A robot arm's shoulder turns between two uprights on a turntable, and the right one must carry a bearing and hold still the ring gear that takes the joint's torque, 240 N·m rated and 300 at peak, in grease. Measured outward from the arm's middle plane, a 55 × 72 × 9 bearing lies at 27 to 36 on the shoulder axis, and the ring gear at 38.5 to 61.1: 76 mm across, with a tail reaching 52 mm below the axis that has two 8 mm dowel holes 42 below and 21 to each side, and two M6 screws 44 below and 8 to each side. The turntable's top is 87 mm below the axis, with M6 screws from beneath at 37 and 62 out and 4 mm dowels at 49.5 out, all of them 30 fore and aft; nothing may pass 90 mm from the turret axis, which crosses the shoulder axis in the middle plane. A 10 × 44 lamp, with M3 screws 37 apart and its lead 11 below its middle, sits upright on the front; its cable comes from an 18 mm wide channel in the turntable, whose round end is centred 48 out, straight below the axis, and 60 uprights are built a year.

The upright doubles as gearbox housing, so I mill it from one block of 6061-T6, 88 mm wide and 45 thick, with a round top. Its far corners lie 84 mm from the turret axis.

The bearing seat is bored from the inner face and ends at a ledge with a 70 mm opening. From outside, a room 76.1 mm wide takes the ring gear with 0.05 mm round it, and 6 mm of wall remains. A screwed cover closes the room.

The planets load the ring gear with a pure torque, so the two dowels, 42 mm apart, hold it as a couple: at 300 N·m they carry 300 / 0.042 = 7.1 kN each. Pressed 11 mm deep they load the aluminium with 7,100 / (8 × 11) = 81 MPa on average, and it yields at about 275.

The foot is 16 mm high, for M6 threads 13.5 deep. Tipping about its edge, the far pair of screws pulls with 300 / (2 × 0.074) = 2.0 kN each. An 18 mm hole in the foot and a side pocket lead the cable to the lamp.

The part in FreeCAD (millimetres):

```python
"""Right cheek."""

import math
import FreeCAD as App
import Part
from FreeCAD import Vector


def polar(r, angle):
    return (r * math.cos(math.radians(angle)), r * math.sin(math.radians(angle)))


def grid(xs, ys):
    return [(x, y) for x in xs for y in ys]


def both(half, middle=0):
    return (middle - half, middle + half)


BEARINGS = {6811: (55, 72, 9)}
LEAD_IN = 0.5
PRESS = 0.02
HARD_PRESS = 0.03
DOWEL_SLIP = 4.03
SEATS = {number: (round(outside - PRESS, 2), width) for number, (bore, outside, width) in BEARINGS.items()}
RING_GEAR_R = 38
SHOULDER_GEAR = dict(ring=(38.5, 61.1), dowel=8, dowels=grid([42], both(21)), bolt=6, bolts=grid([44], both(8)))
TABLE_TOP = 235
SHOULDER_Z = 322
CHEEK_R = 44
CHEEK_IN = 27
CHEEK_OUT = 72
CHEEK_FOOT = TABLE_TOP - SHOULDER_Z
CHEEK_BOLTS, CHEEK_DOWELS, CHEEK_CABLE = grid(both(30), (37, 62)), grid(both(30), [49.5]), 48
CHEEK_COVER_BOLTS = grid(both(41), (-66, 0)) + [(0, 41)]
CHEEK_LAMP = (-27, 37)
LAMP_BOLTS = grid([0], both(18.5))
LAMP_LEAD = -11


def outline(*corners):
    """A face through (x, y) corners; a third number rounds that corner."""
    points, ends = [Vector(c[0], c[1], 0) for c in corners], []
    for k, corner in enumerate(corners):
        here, r = points[k], corner[2] if len(corner) > 2 else 0
        back, on = (points[k - 1] - here).normalize(), (points[(k + 1) % len(points)] - here).normalize()
        half = back.getAngle(on) / 2
        ends.append([here + back * (r / math.tan(half)), here + (back + on).normalize() * (r / math.sin(half) - r), here + on * (r / math.tan(half))] if r else [here])
    return closed(ends)


def closed(runs):
    """A face from points and three-point arcs in turn, joined by straight lines."""
    edges = []
    for before, run in zip([runs[-1], *runs], runs):
        if (before[-1] - run[0]).Length > 1e-6:
            edges.append(Part.LineSegment(before[-1], run[0]).toShape())
        if len(run) == 3:
            edges.append(Part.Arc(*run).toShape())
    return Part.Face(Part.Wire(edges))


def rect(x0, y0, x1, y1, r=0):
    return outline((x0, y0, r), (x1, y0, r), (x1, y1, r), (x0, y1, r))


def about_y(corners):
    return [*corners, *[(-c[0], *c[1:]) for c in reversed(corners)]]


def pad(sketch, start, end):
    """Extrudes a sketch between two levels along Z."""
    return sketch.translated(Vector(0, 0, start)).extrude(Vector(0, 0, end - start))


def spots(points, level, out="+Z"):
    """Places on a face that looks toward out, each with the direction into the part.

    The points are (x, y) on a Z face, (y, z) on an X face and (x, z) on a Y face.
    """
    sign, axis = int(out[0] + "1"), "XYZ".index(out[1])
    into = Vector(*[-sign * (k == axis) for k in range(3)])
    return [(Vector(*p[:axis], level, *p[axis:]), into) for p in points]


def swung(points, angle):
    return [polar(math.hypot(x, y), angle + math.degrees(math.atan2(y, x))) for x, y in points]


def drilled(body, places, d, depth):
    for at, into in places:
        body = body.cut(Part.makeCylinder(d / 2, depth, at, into))
    return body


def seated(body, places, d, depth):
    """A bore that fits, with its lead-in."""
    body = drilled(body, places, d, depth)
    for at, into in places:
        body = body.cut(Part.makeCone(d / 2 + LEAD_IN, d / 2, LEAD_IN, at, into))
    return body


ORIGIN = [(0, 0)]


def cheek_outline():
    return outline(*about_y([(CHEEK_R, CHEEK_FOOT), (CHEEK_R, CHEEK_R, CHEEK_R)]))


def cheek(front, room, floor):
    """Origin on the shoulder's axis, Z outward; front names the face that looks forward."""
    face = int(front[0] + "1") * CHEEK_R
    body = pad(cheek_outline(), CHEEK_IN, CHEEK_OUT)
    body = body.cut(pad(outline(*about_y([(room, CHEEK_FOOT + 16, 8), (room, room, room)])), floor, CHEEK_OUT))
    body = body.removeSplitter()
    body = drilled(body, spots(CHEEK_BOLTS, CHEEK_FOOT, "-Y"), 6, 13.5)
    body = drilled(body, spots(CHEEK_DOWELS, CHEEK_FOOT, "-Y"), DOWEL_SLIP, 8)
    body = drilled(body, spots([(0, CHEEK_CABLE)], CHEEK_FOOT, "-Y"), 18, 16)
    body = drilled(body, spots(CHEEK_COVER_BOLTS, CHEEK_OUT), 2.5, 7)
    body = drilled(body, spots([(CHEEK_LAMP[0] + y, CHEEK_LAMP[1]) for x, y in LAMP_BOLTS], face, front), 3, 5)
    return drilled(body, spots([(CHEEK_LAMP[0] + LAMP_LEAD, CHEEK_LAMP[1])], face, front), 4.5, 11)


def make_right_cheek():
    """Houses the shoulder's planetary stage, in grease."""
    floor, lead = SHOULDER_GEAR["ring"][0], CHEEK_LAMP[0] + LAMP_LEAD
    body = cheek("+X", RING_GEAR_R + 0.05, floor)
    body = body.cut(pad(rect(RING_GEAR_R - 9, lead - 8, RING_GEAR_R + 0.05, lead + 7, 4.2), CHEEK_IN + 6, floor))
    body = seated(body, spots(ORIGIN, CHEEK_IN, "-Z"), *SEATS[6811])
    body = drilled(body, spots(ORIGIN, floor), BEARINGS[6811][1] - 2, floor - CHEEK_IN)
    body = drilled(body, spots(swung(SHOULDER_GEAR["dowels"], -90), floor), SHOULDER_GEAR["dowel"] - HARD_PRESS, floor - CHEEK_IN)
    body = drilled(body, spots(swung(SHOULDER_GEAR["bolts"], -90), floor), SHOULDER_GEAR["bolt"], floor - CHEEK_IN)
    return body.removeSplitter()


result = make_right_cheek()
Part.show(result)
```
